This part closes a field robot's electronics box and carries its stop and start buttons, both for 22 mm panel holes. The box measures 212 x 160 with 8 mm corners. From the box's centre and the gasket's upper face, M4 threads lie at x = ±112.5, y = ±59, 5 mm down. The gasket's rim is 7 mm wide. The stop button belongs at y = -38 and must bear a 250 N blow. The start button belongs at y = 2 and stands 5.3 mm above its panel; it should end just under the outer face of a cover, which lies at 36 mm, with the cover's inner face at 34.5 mm. Rain and splashed mud reach the box, whose printed lugs may sit a few tenths off. The robot is built 20 times a year.

Two panels at different heights, a skirt and four lugs would need a costly mould, so at 20 a year I have it sintered in PA12 and painted to seal the pores.

The general wall is 3 mm on top, at 21 mm height. A blow on the stop button bends the top between the long walls, with 250 x 41 x 117 / 158 = 7.6 N m. Beside the hole, a band 70 mm wide keeps 48 mm. At 3 mm thick it would see 106 MPa and break. At 6 mm it sees 27 MPa, so the band is 6 mm thick, except under the start button.

The start button sits on a boss 8 mm higher, which puts its end at 34.3 mm, 1.7 mm below the cover's face.

A 7 mm flange presses on the gasket, and a 5 mm skirt outside it sheds water. The lugs' holes are 4.8 mm instead of the usual 4.5, to take up the scatter of two printed pieces.

CAD program (CadQuery, mm):

```python
"""Lid. z = 0 is its face on the gasket."""

import cadquery as cq

BOX_L = 212
BOX_W = 160
BOX_Y = 38
BOX_R = 8
BOX_WALL = 3
BOX_RIM = 7
LID_H, LID_OVER, LID_SKIRT = 21, 2.5, 5
BRIDGE_W, BRIDGE_T = 70, 6  # the lid is thicker where a hand strikes the stop button
LUG_Y, LUG_W, LUG_OUT, LUG_H = 59, 18, 12, 15
LUG_HOLE = 4.8  # ISO 273 coarse for M4: it takes up the scatter between the printed lid and box
LUGS = [(x * (BOX_L / 2 + LUG_OUT / 2 + 0.5), y * LUG_Y) for x in (-1, 1) for y in (-1, 1)]
PANEL_22 = 22.3
START_Y = 40
START_BOSS = 8


def cylinders(points, d, z0, z1):
    return cq.Workplane("XY", origin=(0, 0, z0)).pushPoints(points).circle(d / 2).extrude(z1 - z0)


def block(x, y, z, length, width, height, corner=0):
    """A block that stands on z."""
    body = cq.Workplane("XY", origin=(x, y, z)).rect(length, width).extrude(height)
    return body.edges("|Z").fillet(corner) if corner else body


def box_outline(z, height, grow=0.0):
    return block(0, 0, z, BOX_L + 2 * grow, BOX_W + 2 * grow, height, max(BOX_R + grow, 1))


lid = box_outline(-LID_SKIRT, LID_H + LID_SKIRT, LID_OVER).faces(">Z").edges().fillet(3)
for x, y in LUGS:
    lid = lid.union(block(x, y, -LID_SKIRT, LUG_OUT + 1, LUG_W, LUG_H + LID_SKIRT, 2))

result = (
    lid.union(cylinders([(0, START_Y - BOX_Y)], 38, LID_H, LID_H + START_BOSS))
    .cut(box_outline(-LID_SKIRT, LID_SKIRT, 0.4))
    .cut(box_outline(0, BOX_WALL, -BOX_RIM))
    .cut(box_outline(BOX_WALL, LID_H - 2 * BOX_WALL, -1))
    .union(block(0, 0, LID_H - BRIDGE_T, BRIDGE_W, BOX_W, BRIDGE_T - BOX_WALL))
    .cut(cylinders([(0, START_Y - BOX_Y)], 32, 0, LID_H + START_BOSS - BOX_WALL))
    .cut(cylinders([(0, -BOX_Y), (0, START_Y - BOX_Y)], PANEL_22, 0, LID_H + START_BOSS))
    .cut(cylinders(LUGS, LUG_HOLE, -LID_SKIRT, LID_H))
    .cut(cylinders(LUGS, 8, LUG_H - 5, LID_H))
)
```
